- Hinge for the steering tiller of a walk-behind crane. The tiller folds through 70° on it, many times a day.
- The tiller is a 50 mm square tube with 4 mm walls and a 16 mm cross hole.
- It stands between two 6 mm ears with 16 mm bores, their inner faces 51 mm apart and their outer faces 63 mm apart.
- When someone leans on the grips with 300 N and the tiller is on its stop, the hinge carries about 5 kN.
- A depot must be able to take it out with hand tools. It mustn't work loose or pinch the ears.
- Outdoors, 150 a year.

The bores fix the diameter at 16 mm, so I first check that this is enough. Each end carries 2.5 kN. From the middle of a tube wall to the middle of an ear is 5.5 mm, so the pin bends with 13.8 N m. On a 15.94 mm shank, hollow at its threaded end, that is about 37 MPa. Strength isn't the limit, but wear is, and I choose 42CrMo4, turned from bar and zinc-plated.

The shank is 0.06 mm under the bores, so the tiller has little rattle. A head 28 mm across and 5 mm high stops it on one side. The other end has an M8 thread, 16 mm deep, for a screw that holds a retaining cap.

The shank is 63.3 mm long under the head, 0.3 more than the ears measure outside. The cap therefore tightens against the pin and not against the ears, and the hinge stays free.

A plain round head gives a spanner no hold: the free pin turns with its screw, which can then neither be tightened to its 25 N m nor undone. The head therefore has two flats, 24 mm apart and over its full height, milled before plating. They still leave it 4 mm beyond the bore on each side.

Each fold can drag at the cap, and a dry screw can work loose. The screw therefore goes in with medium-strength thread locker on degreased threads, and gets fresh locker whenever it has been out. Hand tools still undo it, with a 24 mm spanner on the head.

The model, in build123d:

```python
"""Tiller pin."""

import math
from build123d import *

UP = (0, 0, 1)
DOWN = (0, 0, -1)
PITCH = {3: 0.5, 4: 0.7, 5: 0.8, 6: 1, 8: 1.25, 10: 1.5, 12: 1.75, 16: 2, 20: 2.5}
PIN_PLAY = 0.06
END_PLAY = 0.3
PIN_HEAD = (12, 5)
HEAD_FLATS = 24  # apart, for a spanner
LOCK_PIN = 16
TILLER_EAR_T = 6
TILLER_EAR_Y = 25.5
LEG_BAR = 50
LEG_LUG_T = 12
LEG_GRIP = LEG_BAR + 1 + 2 * LEG_LUG_T
CHEEK_Y = 58
CHEEK_T = 12
LUFF_Y = 132
LUFF_EYE_W = 30
EAR_T = 10
EAR_IN, EAR_OUT = LUFF_Y - LUFF_EYE_W / 2 - 0.5, LUFF_Y + LUFF_EYE_W / 2 + 0.5
SLIDER = (80, 120)
SLIDER_COLLAR_T = 6
JIB_W = 60
JIB_CHEEK_Y = 30.5
JIB_CHEEK_T = 8
HANGER = (40, 60)
HEAD_PLATE_T = 5
HUB_BLOCK = (45, 50)
TILT_PLATE_T = 8
DAMPER_Y = -60
DAMPER_EYE_W = 17


def sin(a):
    return math.sin(math.radians(a))


def tan(a):
    return math.tan(math.radians(a))


def closed(runs, mode):
    edges = []
    for (start, middle, end), after in zip(runs, runs[1:] + runs[:1]):
        if (end - start).length > 1e-6:
            edges.append(Edge.make_line(start, end) if middle is None else Edge.make_three_point_arc(start, middle, end))
        if (after[0] - end).length > 1e-6:
            edges.append(Edge.make_line(end, after[0]))
    add(Face(Wire(edges)), mode=mode)


def outline(*corners, mode=Mode.ADD):
    """Adds a polygon to the sketch. A corner's third size is its radius or, if negative, its chamfer."""
    points, runs = [Vector(*c[:2]) for c in corners], []
    for k, (c, p) in enumerate(zip(corners, points)):
        r = c[2] if len(c) > 2 else 0
        a, b = (points[k - 1] - p).normalized(), (points[(k + 1) % len(points)] - p).normalized()
        half = a.get_angle(b) / 2
        back = r / tan(half) if r > 0 else -r
        runs.append((p + a * back, p + (a + b).normalized() * (r / sin(half) - r) if r > 0 else None, p + b * back))
    closed(runs, mode)


def spun(*corners):
    return Solid.revolve(Face(Wire.make_polygon([(r, 0, z) for r, z in corners])), 360, Axis.Z)


def tapped(d, depth, *places):
    """Blind threads, down from each place, with the tap drill's run-out and point."""
    core, deep = (d - PITCH[d]) / 2, depth + 3 * PITCH[d]
    with Locations(*places):
        add(spun((0, 0), (d / 2, 0), (d / 2, -depth), (core, -depth), (core, -deep), (0, -deep - core * tan(31))), mode=Mode.SUBTRACT)


def at(x, y, z, way=UP):
    """A place whose z axis points the given way."""
    return Location(Plane((x, y, z), x_dir=(0, 1, 0) if abs(way[0]) > 0.99 else Vector(1, 0, 0) - Vector(way).normalized() * Vector(way).normalized().X, z_dir=way))


TELE_LUG_Y = 15.5
TELE_LUG_T = 8
HEAD_GRIP = HANGER[1] + 2 * HEAD_PLATE_T
DAMPER_OUT = -DAMPER_Y + DAMPER_EYE_W / 2 + 0.5
GRIPS = {"pivot": 2 * (CHEEK_Y + CHEEK_T), "luff foot": EAR_OUT - EAR_IN + 2 * EAR_T, "tele foot": 2 * (TELE_LUG_Y + TELE_LUG_T),
         "tele head": SLIDER[0] + 2 * SLIDER_COLLAR_T, "jib": 2 * (JIB_CHEEK_Y + JIB_CHEEK_T), "hook": JIB_W, "leg": LEG_GRIP, "tiller": 2 * (TILLER_EAR_Y + TILLER_EAR_T), "tilt": HANGER[1] + 2 * TILT_PLATE_T,
         "damper head": DAMPER_OUT + HEAD_GRIP / 2, "damper foot": DAMPER_OUT - HUB_BLOCK[1] / 2}
d = LOCK_PIN
grip = GRIPS["tiller"]
tapped_head = False

r, head, end = (d - PIN_PLAY) / 2, (d + PIN_HEAD[0]) / 2, -grip - END_PLAY
with BuildPart() as shaft:
    with BuildSketch(Plane.XZ):
        outline((0, PIN_HEAD[1]), (head, PIN_HEAD[1], -1), (head, 0), (r, 0), (r, end, -1), (0, end))
    revolve(axis=Axis.Z)
    with Locations(*((s * (HEAD_FLATS + head) / 2, 0, 0) for s in (-1, 1))):  # the flats hold the pin while its screw is turned
        Box(head, 2 * head, 3 * PIN_HEAD[1], mode=Mode.SUBTRACT)
    # The cap's screw goes in with medium-strength thread locker.
    tapped(8, 16, at(0, 0, end, DOWN), *[at(0, 0, PIN_HEAD[1])] * tapped_head)

result = shaft.part
```
